This is the near side wall of a welding positioner's frame, and it holds up one end of the tilting table. Datum: the floor under the tilt axis, x to the rear, z up; the axis is at z = 900.

It stands on a leg whose top is at z = 160 and which ends at x = 855. An 8 mm rear wall ends flush there, from z = 160 to 900. A deck lies at z = 900. The bearing's pad is 60 mm wide, and its underside slopes from (21, 778) up to (124, 900). On the inside, a post has its front face at x = 300 up to z = 455, and a strut runs from there to the pad's lower end.

The bearing brings 10 kN, mostly downward. The table, 575 mm in radius with its back 122 mm from the axis, swings forward from level to 122 degrees and must not touch. Quantity: 120 a year.

The wall must take 10 kN from a point well ahead of its foot, yet leave the front open for the swinging table. So the outline follows its neighbours: along the leg from x = 300 to 855, up to 900, forward to the pad's upper end, down the pad's slope, then back along the strut to (300, 455) and down the post.

At x = 300 the plate is 445 mm deep. With 15 mm of thickness, 10 kN at 300 mm gives 6 x 3,000,000 / (15 x 445²) = 6 MPa, so strength in its own plane settles nothing. The thickness serves sideways stiffness between the welded members.

S235 is enough at that stress and welds easily. The piece is flat with straight edges and no holes, so one laser cut finishes it before welding.

The part in CadQuery (millimetres):

```python
"""Side plate, drawn lying flat: x is the brief's x, y is its height z above the floor, and the thickness runs along z from the inner face."""

import math
import cadquery as cq

PIVOT_Z = 900
PAD_T = 20
LEG_H = 140
REAR_X = 855
LEG_TOP = PAD_T + LEG_H
SIDE_T = 15
KNEE_X = 300
KNEE_Z = 455
SEAT_ANGLE = 50
SEAT_L = 160
SEAT_T = 30
SEAT_DROP = 65


def polar(r, angle):
    return r * math.cos(math.radians(angle)), r * math.sin(math.radians(angle))


def turned_by(point, angle):
    return polar(math.hypot(*point), math.degrees(math.atan2(point[1], point[0])) + angle)


def under_seat(along):
    x, z = turned_by((along, -SEAT_DROP - SEAT_T), SEAT_ANGLE)
    return x, PIVOT_Z + z


CHIN = under_seat(-SEAT_L / 2)
BROW_X = (SEAT_DROP + SEAT_T) / math.sin(math.radians(SEAT_ANGLE))

result = (
    cq.Workplane("XY")
    .polyline([(KNEE_X, LEG_TOP), (REAR_X, LEG_TOP), (REAR_X, PIVOT_Z), (BROW_X, PIVOT_Z), CHIN, (KNEE_X, KNEE_Z)])
    .close()
    .extrude(SIDE_T)
)
```
